Needed: the upper member that ties two folding propeller blades together above their hub, on a crop-spraying drone.

- It lies on two posts of the hub, 7 mm across, 9 mm to each side of the shaft's axis. An M3 button-head screw goes down through each post into the motor.
- The blades pivot 22 mm to each side, on the same line. Their M4 countersunk screws (90 degrees, head 9 mm) come from above and must end flush.
- Under the strap, each blade's root turns against a steel shim 18 mm across, which should be backed over its full width.
- At 4,600 rpm each blade pulls outward with about 1 kN, of which the strap carries half.
- Light and balanced about the shaft.
- Rain and pesticide.
- One per rotor, 800 a year.

This is a small tension member that spins, so it should be strong for its weight and symmetrical. I mill it from 7075-T6 bar and anodise it.

The ends are round with a radius of 9 mm, which backs the 18 mm shims fully. Between them the strap is 12 mm wide and 4 mm thick, with 4 mm fillets where it meets the ends. The middle 27 mm is raised by 1.5 mm. There the 3.4 mm screw holes take away width, and the extra height brings the net section back to 8.6 × 5.5 = 47 mm², as good as the 48 mm² of the plain strap. Half a blade's pull, 500 N, gives about 11 MPa.

At each pivot a 4.5 mm hole is countersunk to 9 mm, so the blade screw ends flush.

CAD program (CadQuery, mm):

```python
"""Prop strap."""

import math
import cadquery as cq

M3_CLEAR = 3.4
M4_CLEAR = 4.5
HUB_SCREW_R = 9
STRAP_T, STRAP_W, STRAP_SINK_D, STRAP_RISE, STRAP_RISE_L = 4, 12, 9, 1.5, 27
PIVOT_R = 22
LUG_R = 9


def polar(radius, angle, about=(0, 0)):
    return about[0] + radius * math.cos(math.radians(angle)), about[1] + radius * math.sin(math.radians(angle))


HUB_SCREWS = [polar(HUB_SCREW_R, a) for a in (0, 180, 90, 270)]
PIVOTS = [(PIVOT_R, 0), (-PIVOT_R, 0)]

lugs = cq.Workplane("XY").pushPoints(PIVOTS).circle(LUG_R).extrude(STRAP_T)

strap = (
    cq.Workplane("XY")
    .rect(2 * PIVOT_R, STRAP_W)
    .extrude(STRAP_T)
    .union(lugs)
    .edges("|Z")
    .filter(lambda e: abs(abs(e.Center().y) - STRAP_W / 2) < 0.01)
    .fillet(4)
    .faces(">Z")
    .workplane(origin=(0, 0, 0))
    .pushPoints(PIVOTS)
    .cskHole(M4_CLEAR, STRAP_SINK_D, 90)
    .faces(">Z")
    .workplane(origin=(0, 0, 0))
    .rect(STRAP_RISE_L, STRAP_W)
    .extrude(STRAP_RISE)
    .faces(">Z")
    .workplane(origin=(0, 0, 0))
    .pushPoints(HUB_SCREWS[:2])
    .hole(M3_CLEAR)
)

result = strap
```
